Removable tank for hypochlorous solution in a disinfection robot; 120 a year, so tooling must be cheap. Places are x/y in mm from the middle of its underside, x forward.

1. Hold 14 litres, with the level visible from behind.
2. Stand on two runners, 40 wide and 40 high, at y ±75, and slide out rearward over a drip tray's rim 26 below the underside.
3. Fit between a strap (x 110, y ±147) and pads at x -110, 164 up.
4. Stay under a pipe fitting 293 up and, beyond y ±131, under lamp ballasts 261 up, and before a panel at x -159.
5. Take G1/4 bosses with 19 mm pilots: on top at -74/-110 and -74/-72; in the rear wall 45 and 215 up; and a drain facing rearward.
6. On top, take a 38 mm filler spigot at -64/98 and a 94 mm neck for a hand at -24/0.
7. Drain to less than 100 mL.

HDPE withstands the solution, and without pigment it shows the level through its wall. Rotational moulding needs only a simple shell mould, which suits 120 a year; a blow mould would not pay.

Strap and pads set the length at 220 mm, and a width of 290 mm leaves 2 mm at each side. Inside the 4 mm walls, 14 litres then stand 234 mm deep. The tank is 255 mm high, which leaves air above the liquid, 6 mm under the ballasts and 38 mm under the fitting for hoses.

Moulding wants round corners, so the outer edges have a 20 mm radius.

A sump, 80 × 50 × 50 mm, straddles the lower rear edge between the runners. It reaches 25 mm below the floor, 1 mm clear of the drip tray's rim, and 18 mm behind the wall. The drain hole sits in its rear face, so only about 50 mL stays behind in the sump. The tank's floor is flat, though, and water can stand 2 mm deep on HDPE, which is some 90 mL more, so drained in place the tank can miss the 100 mL. To meet them it must then be slid out and tipped back, with the drain open, until the floor has run off. All holes are drilled after moulding, at the sizes of the fittings, which are then welded in.

The model, in CadQuery:

```python
"""Tank. 14 litres, unpigmented. With the panel and the pads' bar off and both hoses uncoupled it slides out at the back, and is cleaned through its hand hole."""

import cadquery as cq

POST_X = (120, -150)
FOAM_GAP = 2
TUBE = 25
RIVET_HEAD = 1
TANK, TANK_R, TANK_T = (220, 290, 255), 20, 4
SUMP, SUMP_OUT, SUMP_R, SUMP_BLEND = (80, 50, 50), 18, 10, 4
BOSS_PILOT = 19
LEVELS_UP, TOP_PORT_X, SUCTION_Y = (45, 215), -125, -110  # the hoses are coupled at the rear, clear of the mist pot above the tank
HAND_HOLE_X = -75
HAND_HOLE = 94
FILL_AT = (-115, 98)
FILL_D = 38
STANDPIPE_AT = (0, -72)
FRAME_BACK = POST_X[1] - TUBE / 2 - RIVET_HEAD  # the faces of the rear posts' rivet nuts
TANK_X = FRAME_BACK + FOAM_GAP + TANK[0] / 2

TOP_PORTS = [(TOP_PORT_X - TANK_X, y) for y in (SUCTION_Y, STANDPIPE_AT[1])]
TANK_FILL, TANK_HAND_HOLE = (FILL_AT[0] - TANK_X, FILL_AT[1]), (HAND_HOLE_X - TANK_X, 0)


def tank_block(wall):
    """The tank's outside, less wall; the sump straddles its lower rear edge."""
    sump = (
        cq.Workplane("XY")
        .box(*(size - 2 * wall for size in SUMP))
        .edges()
        .fillet(SUMP_R - wall)
        .translate(((SUMP[0] - TANK[0]) / 2 - SUMP_OUT, 0, 0))
    )
    # the seam where the sump meets the tank
    seam = cq.selectors.BoxSelector(
        (-TANK[0] / 2 - 1, -SUMP[1], -1), (0, SUMP[1], SUMP[2]), boundingbox=True
    )
    return (
        cq.Workplane("XY", origin=(0, 0, wall))
        .box(*(size - 2 * wall for size in TANK), centered=(True, True, False))
        .edges()
        .fillet(TANK_R - wall)
        .union(sump)
        .edges(seam)
        .fillet(SUMP_BLEND + wall)
    )


sump_back = cq.Workplane("YZ", origin=(-TANK[0] / 2 - SUMP_OUT, 0, 0))
back = cq.Workplane("YZ", origin=(-TANK[0] / 2, 0, 0))
top = cq.Workplane("XY", origin=(0, 0, TANK[2]))

result = (
    tank_block(0)
    .cut(tank_block(TANK_T))
    .copyWorkplane(sump_back)
    .circle(BOSS_PILOT / 2)
    .cutBlind(2 * TANK_T)
    .copyWorkplane(back)
    .pushPoints([(0, z) for z in LEVELS_UP])
    .circle(BOSS_PILOT / 2)
    .cutBlind(2 * TANK_T)
)
for places, d in ((TOP_PORTS, BOSS_PILOT), ([TANK_FILL], FILL_D), ([TANK_HAND_HOLE], HAND_HOLE)):
    result = result.copyWorkplane(top).pushPoints(places).circle(d / 2).cutBlind(-2 * TANK_T)
```
